A pneumatic cylinder that helps to carry a motion platform stands on the hall's concrete floor. It needs a base plate, 30 a year, lying on the floor without a pit.

Two bearing lugs are screwed to the plate from above. Each has a foot 110 x 94 mm, and they are centred 87 mm to either side of the plate's middle, with the 94 mm along that line. Each has four M12 clearance holes, 38 mm each way along the 110 and 32 mm each way along the 94; the screws reach 16 mm below the foot.

The cylinder pushes with 14 kN on a pivot 55 mm above the plate. It leans and sways as the platform moves, so allow for all of that force sideways. The installers use M24 anchors with 44 mm washers throughout.

The plate is 330 mm square, laser cut from 19.05 mm S355. The thickness comes from the screws: they reach 16 mm in, so the M12 threads hold over their whole length and the tips stay 3 mm off the concrete. The holes are drilled and tapped right through.

Four anchors sit 115 mm each way from the middle, in the corners beside the lugs. There a 44 mm washer clears the lug's foot by 38 mm, which leaves room for a socket.

The anchors have an easy life. With the whole 14 kN acting sideways 74 mm above the floor, the tipping moment is 1.04 kN m, or about 2.3 kN on each of two anchors 230 mm from the other pair. The cylinder mostly pushes down, and the square plate spreads that over the concrete at about 0.13 MPa.

The part in build123d (millimetres):

```python
"""Foot plate. Lies on the concrete floor; no pit is sunk for it"""

from build123d import *

PLATE = 19.05
CLEAR = {3: 3.2, 4: 4.5, 5: 5.5, 6: 6.6, 8: 9, 10: 11, 12: 13.5, 16: 17.5, 20: 22, 24: 28}


def grid(xs, ys):
    return [(x, y) for x in xs for y in ys]


FOOT_PLATE, FOOT_ANCHORS = 330, grid((-115, 115), (-115, 115))
LUG_T = 87
LUG_SCREWS = grid((-38, 38), (-32, 32))


class Drilled(BasePartObject):
    """A plain hole, from the face down."""

    def __init__(self, d, depth):
        super().__init__(Solid.make_cylinder(d / 2, depth, Plane.XY.offset(-depth)), mode=Mode.SUBTRACT)


def top(z):
    """A face that looks up."""
    return Pos(0, 0, z)


def pattern(face, points):
    return [face * Pos(*p) for p in points]


def plate_outline(length, width, corner=6, x=0):
    with BuildSketch() as sketch:
        with Locations((x, 0)):
            RectangleRounded(length, width, corner)
    return sketch.sketch


LUG_HOLES = [(x, y + t) for t in (-LUG_T, LUG_T) for x, y in LUG_SCREWS]

with BuildPart() as plate:
    extrude(plate_outline(FOOT_PLATE, FOOT_PLATE), PLATE)
    with Locations(*pattern(top(PLATE), FOOT_ANCHORS)):
        Drilled(CLEAR[24], PLATE)
    with Locations(*pattern(top(PLATE), LUG_HOLES)):
        Drilled(12, PLATE)  # M12

result = plate.part
```
